An automatic shuttle parks over a charger whose two sprung pins rise against its underside. Each pin needs a contact on the vehicle.

- Current: 15 A for two hours, behind a 20 A fuse.
- Pin tips are 6 mm wide; the shuttle may stop 10 mm off in any direction.
- The pins are 56 mm apart.
- The contact is clamped through a stack 11 mm thick: floor plate with an insulator on each side. The insulators are 34 mm in diameter with an 8.2 mm bore.
- Above the stack come a 4 mm M8 nut, a 1 mm cable lug and an M8 lock nut 9.2 mm high.
- The stack's underside is 7 mm above the rails; nothing may reach them.
- Yearly need: 600.

A 6 mm tip that may land 10 mm off centre needs a face of at least 26 mm, so the pad is 28 mm in diameter. It leaves a 3 mm rim of insulator all round, and 28 mm between the two pads. At 3 mm thick, it stays 4 mm above the rails.

Pad and stud are one piece of copper, so no joint between them can heat up or work loose. The stud is plain for 8 mm, where it passes the insulators. Then comes a 6.2 mm relief, and the M8 thread starts at 10.5 mm, just inside the stack, so the first nut can pull it tight. At 27 mm the stud ends 1.8 mm beyond the lock nut.

The relief is the narrowest place, with 30 mm²: 15 A makes only 0.5 A/mm². The part is turned and threaded off the bar, then reversed to finish the contact face.

CAD program (FreeCAD, mm):

```python
"""Charging contact."""

import FreeCAD as App
import Part
from FreeCAD import Vector

EDGE = 0.3  # lead-in chamfer
CONTACT = ((28, 3), 8, 10.5, 27)  # the pad, and where shank, relief and M8 thread end

(pad, thick), shank, neck, end = CONTACT
pad_r, shank_r, relief_r = pad / 2, 8 / 2, 6.2 / 2

# The half section of the turned piece, as (radius, z)
points = [
    (0, -thick),
    (pad_r - EDGE, -thick),
    (pad_r, -thick + EDGE),
    (pad_r, -EDGE),
    (pad_r - EDGE, 0),
    (shank_r, 0),
    (shank_r, shank - EDGE),
    (shank_r - EDGE, shank),
    (relief_r, shank),
    (relief_r, neck),
    (shank_r - EDGE, neck),
    (shank_r, neck + EDGE),
    (shank_r, end - EDGE),
    (shank_r - EDGE, end),
    (0, end),
]
wire = Part.makePolygon([Vector(r, 0, z) for r, z in points + points[:1]])

result = Part.Face(wire).revolve(Vector(0, 0, 0), Vector(0, 0, 1), 360)
Part.show(result)
```
